Links a hydraulic motor to the overhung impeller of a slurry pump. Heights z run up from the pump casing's lower rim; the impeller hangs at the bottom.
- Impeller: bore 30 mm, hub z 15 to 51, key 8 × 7 × 32 mm, held from below by one M10 screw and a washer.
- Mechanical seal for 35 mm, z 63 to 81; its spring needs a stop at the top.
- Two taper roller bearings, bore 35 mm, z 84 to 102.25 and 114.25 to 132.5, then a 1 mm shim. They are set and held from above by a 1.5 mm circlip.
- Motor shaft from above: splines ISO 14 6 × 18 × 22, tip at z 107.5.
- Load: 115 N·m at up to 1,700 r/min, and 1.2 kN sideways at z 25.
- Slurry below the seal, oil above; 40 a year.

A coupling above the bearings would add height and another joint, so the motor's splines go straight into the shaft's top, inside the upper bearing. At the circlip's 33 mm groove, 5.5 mm of wall is left round the 22 mm splines, and 115 N·m gives 20 MPa of shear.

A 44 mm collar at z = 81 to 84 serves both sides: the lower bearing stands on it and the seal's spring rests under it.

The impeller's seat is 30 mm, which leaves a shoulder at z = 51. The shaft stops at z = 16, 1 mm inside the hub, so the washer clamps the impeller and not the shaft. The keyseat is open at the foot. Sideways load bends the shaft at the lower bearing with 1,200 × 59 / 4,210 = 17 MPa.

420 stainless, bought quenched and tempered, stands the slurry; it is turned, then the splines are spark-eroded. Their hole is blind and they end in it at z = 106 without a relief groove, so neither a broach nor a slotting tool could run out.

CAD program (CadQuery, mm):

```python
"""Pump shaft."""

import cadquery as cq

PITCH = {10: 1.5}
CORE = {10: 8.5}
TIGHT = 0.02
SHIM = 1
CIRCLIP_T, CIRCLIP_GROOVE = 1.5, 1.85  # DIN 471
SEAT_Z = (56, 63)
SEAL_L = 18
IMPELLER_TOP = 51
IMPELLER_HUB_Z = 15
IMPELLER_BORE = 30
PUMP_BEARING = (35, 72, 18.25, 17, 15, 17, 8.7, 13.856, 11.931, -117.359, 129.395)  # 30207
COLLAR_Z, BEARING_RIB = (SEAT_Z[1] + SEAL_L, 84), 12  # back to back, the bearings' load centres lie 43 apart
RIB_Z = (COLLAR_Z[1] + PUMP_BEARING[2], COLLAR_Z[1] + PUMP_BEARING[2] + BEARING_RIB)
PUMP_CLIP_Z = RIB_Z[1] + PUMP_BEARING[2] + SHIM
PUMP_SHAFT_TOP, PUMP_GROOVE = PUMP_CLIP_Z + 4.5, 33
SPLINES, SPLINE_ROOT, SPLINE_TIP, SPLINE_W, SPLINE_L = 6, 18, 22, 5, 32  # ISO 14
KEY_W, KEY_H, KEY_L, KEY_SUNK = 8, 7, 32, 4  # DIN 6885


def turned(*points):
    """A round piece, its half section through points (diameter, z)."""
    return cq.Workplane("XZ").polyline([(d / 2, z) for d, z in points]).close().revolve(360, (0, 0, 0), (0, 1, 0))


def tapped(d, z, depth):
    """A blind thread up from z; its core is drilled three pitches deeper."""
    drilled = depth + round(3 * PITCH[d])
    return turned((0, z), (d, z), (d, z + depth), (CORE[d], z + depth), (CORE[d], z + drilled), (0, z + drilled + 0.3 * CORE[d]))


IMPELLER_KEYSEAT = (IMPELLER_HUB_Z + KEY_L / 2, KEY_L + KEY_W)

d, seat, foot, top, clip = PUMP_BEARING[0], PUMP_BEARING[0] + TIGHT, IMPELLER_HUB_Z + 1, PUMP_SHAFT_TOP, PUMP_CLIP_Z + CIRCLIP_T
shaft = turned(
    (0, foot),
    (IMPELLER_BORE - 2 * 0.5, foot), (IMPELLER_BORE, foot + 0.5),
    (IMPELLER_BORE, IMPELLER_TOP),
    (d - 2 * 0.8, IMPELLER_TOP), (d, IMPELLER_TOP + 0.8),
    (d, COLLAR_Z[0]), (44, COLLAR_Z[0]), (44, COLLAR_Z[1]), (seat, COLLAR_Z[1]),
    (seat, clip - CIRCLIP_GROOVE), (PUMP_GROOVE, clip - CIRCLIP_GROOVE), (PUMP_GROOVE, clip), (seat, clip),
    (seat, top - 0.5), (seat - 2 * 0.5, top),
    (0, top),
)

# takes the motor's splined shaft
shaft = shaft.cut(turned(
    (0, top), (SPLINE_ROOT + 1, top), (SPLINE_ROOT + 0.04, top - 0.5), (SPLINE_ROOT + 0.04, top - SPLINE_L - 5),
    (16, top - SPLINE_L - 5), (16, top - SPLINE_L - 7), (0, top - SPLINE_L - 11.8),
))
inner, outer = SPLINE_ROOT / 2 - 0.5, SPLINE_TIP / 2
splines = (
    cq.Workplane("XY", origin=(0, 0, top))
    .polarArray((inner + outer) / 2, 0, 360, SPLINES)
    .rect(outer - inner, SPLINE_W + 2 * 0.03)
    .extrude(-SPLINE_L)
)
shaft = shaft.cut(splines)

shaft = shaft.cut(tapped(10, foot, 19))

keyseat = (
    cq.Workplane("YZ", origin=(IMPELLER_BORE / 2 - KEY_SUNK, 0, IMPELLER_KEYSEAT[0]))
    .slot2D(IMPELLER_KEYSEAT[1], KEY_W, 90)
    .extrude(KEY_H)
)
shaft = shaft.cut(keyseat)

result = shaft
```
